This is the foundation of a 95 kg benchtop wafer prober, 150 a year, and the path from probe needles to wafer closes through it. Measured from the floor under the cover's front left corner, 1 mm outside the base's own (x right, y back, z up), it carries two 386 mm linear rails along x, centred at x 265.5, y 154 and 354, z 28; a screw drive on y 98, with feet at x 83 and 473, z 56; three platen posts with 20 mm spigots at (40, 106), (40, 356) and (495, 231), z 42; a microscope column about (202, 542), z 28; an 8 kg transformer about (624, 196) and circuit boards, z 20; a cover at z 35 and a console at z 44, hinged along x 739. It also takes a 3 mm glide sheet for the stage's cable loop, x 120 to 446, y 176 to 314, z 20; four M6 pillars under the cover, z 28; and the console's M16x1.5 lock, screwed in from below at (502, 602) against z 34. The drive pushes with 140 N, the needles with 20 N, the machine stands on 6 mm rubber feet, and it is hoisted by M8 eye bolts under a spreader, with its covers on.

Mass and damping help here, and hoisting is allowed, so I choose grey iron, sand cast. The shape is a shallow tub: a 10 mm floor, a rim 17 mm wide at the top, and ribs 8 mm wide that stand 8 mm above the floor and run between the loaded places. Under the glide sheet the ribs are milled down to 4 mm.

Rails, drive, posts, column, transformer and boards stand on pads with 2° of draft. The cutter touches little besides pads, rim and the ribs under the glide sheet. Most seats are reached from above; the lock's seat is cut from below, the eye bolts' faces from both sides and the cover's screw holes from behind. The casting is stress relieved before milling.

The front rail's pad keeps a shoulder 2.5 mm high, which sets the rail's direction. The rear pad is plain, so the second rail can be set parallel to the first. The left end of this rail lies at x 72.5, and a fully round boss under the rear left post would reach x 72.6 at z 28, before any scatter of the casting. So that boss has a milled flat at x 71, down to z 28, which leaves the rail 1.5 mm of room. The posts' spigots stand in 20 mm bores, and the column and the drive are dowelled.

Four tapped holes in the side walls, at z 19 and so below the covers, take the eye bolts. Each has a 28 mm spot face and a boss inside. The wall leans in toward the foot, so on the bare wall the face would run out at z 10.8, and the lowest 1.8 mm of the bolt's 20 mm collar would have no seat. So the wall has a cast pad outside at each face, 22 mm wide, that stands out to x 6 and 734 at the foot and runs up into the wall. The faces lie at x 8 and 732, with 2 mm to mill off, which covers the scatter of the casting, and they reach down to z 7, 2 mm below the collar. Faces 2 mm deeper would push the left eyes against the cover. At 70 kg each sideways, two of them already carry the machine, as long as a spreader keeps the slings upright. On the right the console reaches x 748.5, almost to the middle of the eyes at x 750, so the slings there need a pad.

CAD program (FreeCAD, mm):

```python
"""Base."""

import FreeCAD as App
import Part
from FreeCAD import Vector
import math


def grid(us, vs):
    return [(u, v) for u in us for v in vs]


def polar(radius, *angles):
    return [(radius * math.cos(math.radians(a)), radius * math.sin(math.radians(a))) for a in angles]


def slope(angle):
    return math.tan(math.radians(angle))


IRON_FIT = 0.01
DRAFT = 2
CAST_R = 3
RIM_BREAK = 0.5
BASE_X, BASE_Y = (1, 739), (1, 621)
FOOT_H, FLOOR, BASE_TOP, BASE_TAPER, BASE_RIM = 6, 16, 44, 8, 19
FEET = grid((60, 680), (60, 562))
LIFTING_HOLES, LIFTING_THREAD = grid((88, 588), (19,)), (8, 18)  # in both side walls, for DIN 580 M8 eye bolts (collar 20, eye 36, 70 kg each sideways) under a spreader
LIFTING_FACES, LIFTING_SEAT_D, LIFTING_BOSS = (8, 732), 28, (30, 22, 33)  # the bosses' reach, width and top
LIFTING_PADS = (6, 734)  # how far the cast pads outside stand out at the foot, so that the whole collar has a seat
RIB_TOP, RIB_W, RIB_END, PAD_TOP = 24, 8, 15, 20
FRONT_RIBS, MIDDLE_RIBS, REAR_RIBS, RIGHT_RIBS = (190, 320), (130, 270, 410), (100, 320, 468), (98, 406)
GLIDE_RIBS = (206, 256)
GLIDE_SHEET = (120, 446, 176, 314)
GLIDE_SCREWS = grid(MIDDLE_RIBS[:1], (222, 256)) + grid(MIDDLE_RIBS[1:], (308,))
EARTH_BOLTS, SEAT_R = [(664, 118), (492, 567)], 5  # for the mains and for the chuck's jacks
LOCK_AT = (502, 602)
LATCH_THREAD = (16, 1.5)
LOCK_SEAT_D = 26
LOCK_SEAT = 34
LOCK_NOTCH = (40, 8)  # width and wall of the spanner's notch
WALL = 5
DEPTH = 622
COVER_BOTTOM = 35
LIP_W, LIP_H = 2.5, 7
SEAM = [(455, -10), (455, 27), (505, 146), (505, 431), (420, 431), (420, 640)]
COVER_PILLARS, COVER_PILLAR_Z, COVER_BOSS = [(492, 290), (470, 406), *grid(REAR_RIBS[:2], (514,))], (28, 138), 18  # they stand where the stage doesn't run
COVER_SCREWS, COVER_SCREW_Z = (50, 210, 370), 38.5
KNUCKLE_R = 2.5
CONSOLE_HINGE = (400, 17, 4, (-165, -55, 55, 165))
CONSOLE_PIN = App.Placement(Vector(BASE_X[1], 317, BASE_TOP), App.Rotation())
CHAIN_FOOT = (549, 54)
INTERLOCK, INTERLOCK_SCREWS = (568, 30), grid((0,), (-7, 7))
BORE_AT = (202, 231)
POSTS = [(40, 106), (40, 356), (495, 231)]
POST_BOSS = 42
POST_FOOT = (62, 16)
POST_FOOT_SCREWS = polar(25, 60, 180, 300)
POST_SPIGOT = (20, 8)
COLUMN_FOOT = 28
COLUMN_FRONT = 502
COLUMN_HEEL = 583
COLUMN_SCREWS = grid((-28, 28), (527, 557))
COLUMN_DOWELS = grid((-42, 42), (568,))
VALVES = [(365, 545), (425, 545)]
VALVE_SCREWS = grid((-17, 17), (0,))
PROBE_TRAVEL = 146
LOAD_TRAVEL = 127
X_ENDS = (BORE_AT[0] - PROBE_TRAVEL / 2, BORE_AT[0] + PROBE_TRAVEL / 2 + LOAD_TRAVEL)
RAIL_W = 15
GUIDE_H = 16
RAIL_PITCH = 40
X_RAILS = (154, 354)
X_RAIL_L = 386
X_RAIL_Z = 28
X_MIDDLE = sum(X_ENDS) / 2
X_RAIL_HOLES = tuple(RAIL_PITCH * (k - 4) for k in range(9))
DATUM_H = 2.5  # the shoulder that the front rail bears on
CARRIAGE_HALF = 50
X_CARRIAGE_Z = (X_RAIL_Z + GUIDE_H, 56)
SCREW_Z = 72
AXIS_H = 16
X_SCREW_Y = 98
X_MOTOR_FACE = 490
X_REACH = 405
MOTOR_HALF = 28.5
MOTOR_PLATE = 8
HOUSING_L = 64
HOUSING_EARS = grid((-22, 22), (-17,))
HOUSING_DOWELS = [(11, -40), (-11, -17)]
TAIL_SCREWS = grid((-19, 19), (-2,))
X_SENSORS, X_SENSOR_Z = [(X_ENDS[0] - 22, 131), (X_ENDS[1] + 22, 131)], 25  # limit sensors at the ends of the stage's travel
SENSOR_HOLES, SENSOR_H, SENSOR_GAP = grid((8, 16), (0,)), 8, 1  # each sensor looks upward
LANE_X = 308  # from here on the stage's carriage covers the lane sensor
LANE_SENSOR = App.Placement(Vector(LANE_X + CARRIAGE_HALF, 391, X_CARRIAGE_Z[0] - SENSOR_GAP - SENSOR_H), App.Rotation())
X_SENSOR_SEATS = [App.Placement(Vector(*at, X_SENSOR_Z), App.Rotation(Vector(0, 0, 1), turn)) for at, turn in zip(X_SENSORS, (0, 180))]
TIES_ALONG_X = {"x loop": (228, 282), "bay 1": (228, 326), "bay 2": (345, 326), "bay 3": (450, 326), "front 1": (165, 72), "front 2": (290, 72), "front 3": (420, 62),
                "hoses": (300, 590), "rear": (448, 584), "chuck hose": (425, 432), "lane tie": (440, 391)}
TIES_ALONG_Y = {"stage": (500, 368), "coax": (482, 470), "aisle 1": (528, 80), "aisle 2": (528, 172), "aisle 3": (535, 300), "aisle 4": (535, 365), "interlock": (588, 79),
                "sink 1": (697, 470), "sink 2": (697, 526), **{f"rim {k + 1}": (708, y) for k, y in enumerate(range(121, 546, 106))}}
BASE_TIES = [*TIES_ALONG_X.values(), *TIES_ALONG_Y.values()]
TRANSFORMER_AT = (624, 196)
CORE_FEET = grid((-65, 65), (-51, 51))
SUPPLY_HOLES = grid((555, 685), (275, 393))
DRIVER_HOLES = grid((497, 622), (424, 549))
SINK_X = (656, 688)
SINK_Y = (413, 555)
SINK_SCREWS = grid((673,), (442, 526))


def across(axis, at, u=0, v=0):
    """The point (u, v) of the plane that lies across an axis at that place."""
    return {"z": Vector(u, v, at), "x": Vector(at, u, v), "y": Vector(u, at, v)}[axis]


def prism(points, start, end, axis="z"):
    outline = Part.makePolygon([across(axis, start, u, v) for u, v in points + points[:1]])
    return Part.Face(outline).extrude(across(axis, end - start))


def corners(u0, u1, v0, v1):
    return [(u0, v0), (u1, v0), (u1, v1), (u0, v1)]


def around(at, w, h):
    return at[0] - w / 2, at[0] + w / 2, at[1] - h / 2, at[1] + h / 2


def rectangle(sizes, z, r=0):
    """A level rectangle, with round corners if r is given."""
    if not r:
        points = corners(*sizes)
        return Part.makePolygon([Vector(x, y, z) for x, y in points + points[:1]])
    x0, x1, y0, y1 = inset(sizes, r)
    turns = [(x1, y1, 0), (x0, y1, 90), (x0, y0, 180), (x1, y0, 270)]
    arcs = [Part.makeCircle(r, Vector(x, y, z), Vector(0, 0, 1), a, a + 90) for x, y, a in turns]
    lines = [Part.makeLine(arc.Vertexes[-1].Point, following.Vertexes[0].Point) for arc, following in zip(arcs, arcs[1:] + arcs[:1])]
    return Part.Wire([edge for pair in zip(arcs, lines) for edge in pair])


def slab(sizes, z0, z1, r=0):
    return Part.Face(rectangle(sizes, z0, r)).extrude(Vector(0, 0, z1 - z0))


def rods(points, d, start, end, axis="z"):
    return [Part.makeCylinder(d / 2, abs(end - start), across(axis, start, u, v), across(axis, end - start)) for u, v in points]


def tapered(sizes, start, end, by, r):
    """A block whose sides draw in by so much from start to end."""
    return Part.makeLoft([rectangle(sizes, start, r), rectangle(inset(sizes, by), end, r - by if r else 0)], True, True)


def level_edges(shape, z):
    return [e for e in shape.Edges if all(abs(v.Z - z) < 0.001 for v in e.Vertexes)]


def cast_pad(sizes, floor, top, r=4):
    """A pad or rib of that size at its foot, with draft and a fillet."""
    pad = slab(inset(sizes, -2 * CAST_R), floor - 1, floor).fuse(tapered(sizes, floor, top, (top - floor) * slope(DRAFT), r))
    x0, x1, y0, y1 = inset(sizes, -1)
    foot = [e for e in level_edges(pad, floor) if x0 < e.CenterOfMass.x < x1 and y0 < e.CenterOfMass.y < y1]
    return pad.makeFillet(CAST_R, foot)


def cast_bosses(points, d, floor, top):
    """Round bosses of that size at their foot, with draft and a fillet; they may hang down."""
    under = floor + (1 if top < floor else -1)
    half = [(0, under), (d / 2 + CAST_R + 1, under), (d / 2 + CAST_R + 1, floor), (d / 2, floor), (d / 2 - abs(top - floor) * slope(DRAFT), top), (0, top)]
    outline = Part.makePolygon([Vector(x, 0, z) for x, z in half + half[:1]])
    boss = Part.Face(outline).revolve(Vector(0, 0, 0), Vector(0, 0, 1), 360)
    foot = [e for e in level_edges(boss, floor) if isinstance(e.Curve, Part.Circle) and abs(e.Curve.Radius - d / 2) < 0.001]
    boss = boss.makeFillet(CAST_R, foot)
    return [boss.translated(Vector(*at, 0)) for at in points]


def inset(sizes, by):
    return sizes[0] + by, sizes[1] - by, sizes[2] + by, sizes[3] - by


def shifted(points, *offsets):
    return [(u + du, v + dv) for du, dv in offsets for u, v in points]


def seen_from_above(points, *frames):
    return [tuple(frame.multVec(Vector(*at, 0)))[:2] for frame in frames for at in points]


def leaf_holes(hinge):
    return [(5 - hinge[1], y) for y in hinge[3]]


def base_pads():
    """The machined pads as (sizes, top), and the round ones as (places, diameter, top)"""
    drive, ear = SCREW_Z - AXIS_H, X_MOTOR_FACE + HOUSING_EARS[0][1]
    pads = [(around((X_MIDDLE, X_RAILS[0]), X_RAIL_L + 4, 26), X_RAIL_Z + DATUM_H),
            (around((X_MIDDLE, X_RAILS[1]), X_RAIL_L + 4, 26), X_RAIL_Z),
            (around((X_MOTOR_FACE - X_REACH + TAIL_SCREWS[0][1], X_SCREW_Y), 18, 54), drive),
            ((POSTS[0][0], X_MOTOR_FACE - X_REACH, X_SCREW_Y - 14, X_SCREW_Y + 22), POST_BOSS),
            ((X_MOTOR_FACE - HOUSING_L, ear, X_SCREW_Y - 17, X_SCREW_Y + 17), drive),
            (around((ear - 1, X_SCREW_Y), 22, 62), drive),
            *[(around(at, 32, 22), X_SENSOR_Z) for at in shifted(seen_from_above(SENSOR_HOLES[:1], *X_SENSOR_SEATS), (0, 4))],
            (around(*seen_from_above(SENSOR_HOLES[:1], LANE_SENSOR), 28, 14), LANE_SENSOR.Base.z),
            ((BORE_AT[0] - 80, BORE_AT[0] + 80, COLUMN_FRONT - 3, COLUMN_HEEL + 3), COLUMN_FOOT),
            ((*SINK_X, *SINK_Y), PAD_TOP),
            ((INTERLOCK[0] - 8, INTERLOCK[0] + 8, RIB_END - 1, CHAIN_FOOT[1] + 9), BASE_TOP),
            ((CHAIN_FOOT[0] - 8, INTERLOCK[0], CHAIN_FOOT[1] - 7, CHAIN_FOOT[1] + 7), BASE_TOP),
            ((*inset(lock_notch(), -LOCK_NOTCH[1])[:3], DEPTH - RIB_END + 1), BASE_TOP)]
    bosses = [(POSTS[:2], 66, POST_BOSS), (POSTS[2:], 82, POST_BOSS), (shifted(CORE_FEET, TRANSFORMER_AT), 26, PAD_TOP),
              (SUPPLY_HOLES + DRIVER_HOLES + shifted(VALVE_SCREWS, *VALVES) + BASE_TIES + EARTH_BOLTS, 14, PAD_TOP), (COVER_PILLARS, COVER_BOSS, COVER_PILLAR_Z[0])]
    return pads, bosses


def lock_notch():
    return LOCK_AT[0] - LOCK_NOTCH[0] / 2, LOCK_AT[0] + LOCK_NOTCH[0] / 2, LOCK_AT[1] - 16, DEPTH + 10


def spanner_room():
    """A notch under the rear rim, open behind and below"""
    room = tapered(lock_notch(), FOOT_H, LOCK_SEAT - 2, 1, 8)
    return room.makeFillet(CAST_R, level_edges(room, LOCK_SEAT - 2))


def base_form():
    form = tapered((*BASE_X, *BASE_Y), BASE_TOP, FOOT_H, BASE_TAPER, 0)
    return form.makeFillet(CAST_R, [e for e in form.Edges if e.CenterOfMass.z < BASE_TOP - 1])


def base_casting():
    """A ribbed tub."""
    outside, (pads, bosses) = (*BASE_X, *BASE_Y), base_pads()
    bays = zip((FRONT_RIBS, MIDDLE_RIBS, REAR_RIBS, BORE_AT[:1]), (RIB_END, *X_RAILS, X_RAILS[1]), (*X_RAILS, DEPTH - RIB_END, COLUMN_FRONT + RIB_W))
    ribs = [(x - RIB_W / 2, x + RIB_W / 2, front, rear) for places, front, rear in bays for x in places]
    ribs += [(REAR_RIBS[-1], BASE_X[1] - RIB_END, y - RIB_W / 2, y + RIB_W / 2) for y in RIGHT_RIBS]
    ribs += [(MIDDLE_RIBS[0], POSTS[2][0], y - RIB_W / 2, y + RIB_W / 2) for y in GLIDE_RIBS]
    (left, right), (reach, width, height) = LIFTING_FACES, LIFTING_BOSS
    lifting = [(*ends, y - width / 2, y + width / 2) for ends in ((left + 2 * CAST_R, left + reach), (right - reach, right - 2 * CAST_R)) for y, _ in LIFTING_HOLES]
    lifting_pads = [(*ends, y - width / 2, y + width / 2) for ends in ((LIFTING_PADS[0], left + 2 * CAST_R), (right - 2 * CAST_R, LIFTING_PADS[1])) for y, _ in LIFTING_HOLES]

    round_pads = [boss for places, d, top in bosses for boss in cast_bosses(places, d, FLOOR, top)]
    round_pads = round_pads[0].multiFuse(round_pads[1:]).removeSplitter()
    round_pads = round_pads.cut(slab((-50, BASE_TAPER + 3, 0, DEPTH), 0, SCREW_Z))

    hollow = tapered(inset(outside, BASE_RIM - 2), BASE_TOP, FLOOR, 3, 12)
    hollow = hollow.makeFillet(CAST_R, level_edges(hollow, FLOOR))
    casting = base_form().cut(hollow)
    casting = casting.multiFuse([cast_pad(rib, FLOOR, RIB_TOP, 3) for rib in ribs]).removeSplitter()
    casting = casting.multiFuse([cast_pad(boss, FLOOR, height) for boss in lifting]).removeSplitter()
    # The pads outside widen upward, as the mould draws, and end within the wall
    casting = casting.multiFuse([tapered(pad, FOOT_H + 1, height, (FOOT_H + 1 - height) * slope(DRAFT), 0) for pad in lifting_pads]).removeSplitter()
    casting = casting.multiFuse([cast_pad(sizes, FLOOR, top) for sizes, top in pads]).removeSplitter()
    casting = casting.multiFuse(round_pads.Solids).removeSplitter()
    return casting.cut(spanner_room())


def base_seats():
    """Sizes and floors of the seats for the front rail, the cover, the sensors, the front post, the X motor's plate, the glide sheet, the rear rail's left end and the console's hinge."""
    flat = X_MIDDLE - X_RAIL_L / 2 - 1.5  # on the rear left post's boss, clear of the rear rail
    ledge, front, rear, out = LIP_W + WALL + 1, SEAM[0][0] + 6, SEAM[-1][0] + 6, 20
    rebates = [(-out, front, -out, ledge), (-out, ledge, -out, DEPTH + out), (-out, rear, DEPTH - ledge + 1.5, DEPTH + out)]
    return [(around((X_MIDDLE, X_RAILS[0] + 5), X_RAIL_L + 18, RAIL_W + 10), X_RAIL_Z), *[(sizes, COVER_BOTTOM) for sizes in rebates],
            ((-out, rear, DEPTH - BASE_RIM / 2, DEPTH + out), COVER_BOTTOM + LIP_H - 0.3),
            *[(around(at, 56, 22), X_SENSOR_Z) for at in seen_from_above(SENSOR_HOLES[:1], *X_SENSOR_SEATS)],
            ((POSTS[0][0], X_MOTOR_FACE - X_REACH - 9, X_SCREW_Y - 24, X_SCREW_Y + 32), POST_BOSS),
            ((X_MOTOR_FACE - MOTOR_PLATE - 1.5, X_MOTOR_FACE + 5, X_SCREW_Y - 40, X_SCREW_Y + 40), SCREW_Z - MOTOR_HALF - 2),
            (inset(GLIDE_SHEET, -2), PAD_TOP),
            ((flat, flat + 15, POSTS[1][1] - 20, POSTS[1][1] + 20), X_RAIL_Z),
            (around(CONSOLE_PIN.Base, 2 * BASE_RIM + 14, CONSOLE_HINGE[0] + 2), BASE_TOP - KNUCKLE_R)]


def rim_chamfers():
    """Section, ends and axis of the chamfers on the rim's machined edges, where a hand meets them"""
    right, (front, rear), hinge = BASE_X[1], BASE_Y, around(CONSOLE_PIN.Base, 0, CONSOLE_HINGE[0])[2:]
    outer = lambda z: inset((*BASE_X, *BASE_Y), BASE_TAPER * (BASE_TOP - z) / (BASE_TOP - FOOT_H))
    section = lambda edge, way, z: [(edge + way * (out - RIM_BREAK), z + up) for out, up in ((2, -2), (2, 1), (-1, 1))]
    rebate, leaf = outer(COVER_BOTTOM), BASE_TOP - KNUCKLE_R
    return [(section(rebate[2], -1, COVER_BOTTOM), 0, SEAM[0][0], "x"), (section(front, -1, BASE_TOP), SEAM[0][0], right + 1, "x"),
            (section(rebate[3], 1, COVER_BOTTOM), 0, SEAM[-1][0], "x"), (section(rear, 1, BASE_TOP), SEAM[-1][0], right + 1, "x"),
            (section(rebate[0], -1, COVER_BOTTOM), 0, DEPTH, "y"), (section(right, 1, BASE_TOP), 0, DEPTH, "y"), (section(outer(leaf)[1], 1, leaf), *hinge, "y")]


def base_threads():
    """Tapped from above: places, thread, top and depth."""
    along_x = lambda points: [(X_MOTOR_FACE + w, X_SCREW_Y + u) for u, w in points]
    return [(grid([X_MIDDLE + u for u in X_RAIL_HOLES], X_RAILS), 3, X_RAIL_Z, 9),
            (seen_from_above(SENSOR_HOLES, *X_SENSOR_SEATS), 3, X_SENSOR_Z, 9),
            (seen_from_above(SENSOR_HOLES, LANE_SENSOR), 3, LANE_SENSOR.Base.z, 9),
            (SUPPLY_HOLES + DRIVER_HOLES + shifted(VALVE_SCREWS, *VALVES) + BASE_TIES + GLIDE_SCREWS, 3, PAD_TOP, 9),
            (shifted(INTERLOCK_SCREWS, INTERLOCK), 3, BASE_TOP, 9),
            (COVER_PILLARS, 6, COVER_PILLAR_Z[0], 14),
            (EARTH_BOLTS, 4, PAD_TOP, 11),
            (along_x(shifted(TAIL_SCREWS, (0, -X_REACH))), 4, SCREW_Z - AXIS_H, 11),
            (seen_from_above(leaf_holes(CONSOLE_HINGE), CONSOLE_PIN), 4, BASE_TOP - KNUCKLE_R, 12),
            ([CHAIN_FOOT], 4, BASE_TOP, 12),
            (along_x(HOUSING_EARS), 5, SCREW_Z - AXIS_H, 12),
            (shifted(POST_FOOT_SCREWS, *POSTS), 5, POST_BOSS, 13),
            (shifted(CORE_FEET, TRANSFORMER_AT) + SINK_SCREWS, 5, PAD_TOP, PAD_TOP - FOOT_H),
            (shifted(COLUMN_SCREWS, (BORE_AT[0], 0)), 8, COLUMN_FOOT, COLUMN_FOOT - FOOT_H)]


def base_dowels():
    """Reamed from above: places, dowel and top."""
    return [([(X_MOTOR_FACE + w, X_SCREW_Y + u) for u, w in HOUSING_DOWELS], 4, SCREW_Z - AXIS_H), (shifted(COLUMN_DOWELS, (BORE_AT[0], 0)), 6, COLUMN_FOOT)]


base = base_casting()
for sizes, floor in base_seats():
    base = base.cut(slab(sizes, floor, SCREW_Z, SEAT_R))
base = base.removeSplitter()
for edge in rim_chamfers():
    base = base.cut(prism(*edge))
base = base.cut(rods(POSTS[:2], POST_FOOT[0] + 6, POST_BOSS, BASE_TOP))
base = base.cut(rods(POSTS, POST_SPIGOT[0], POST_BOSS - POST_SPIGOT[1] - 2, POST_BOSS))
for points, d, top, depth in base_threads():
    base = base.cut(rods(points, d, top, top - depth))
for points, d, top in base_dowels():
    base = base.cut(rods(points, d - IRON_FIT, top, top - 2 * d))
base = base.cut(rods(FEET, 8, FOOT_H, FLOOR))
for face, way in zip(LIFTING_FACES, (1, -1)):
    base = base.cut(rods(LIFTING_HOLES, LIFTING_SEAT_D, face, face - way * BASE_RIM, "x"))
    base = base.cut(rods(LIFTING_HOLES, LIFTING_THREAD[0], face, face + way * LIFTING_THREAD[1], "x"))
base = base.cut(rods([LOCK_AT], LOCK_SEAT_D, FOOT_H, LOCK_SEAT))
base = base.cut(rods([LOCK_AT], LATCH_THREAD[0], LOCK_SEAT, BASE_TOP))
base = base.cut(rods(grid(COVER_SCREWS, (COVER_SCREW_Z,)), 3, DEPTH, DEPTH - BASE_RIM - 3, "y"))

result = base.removeSplitter()
Part.show(result)
```
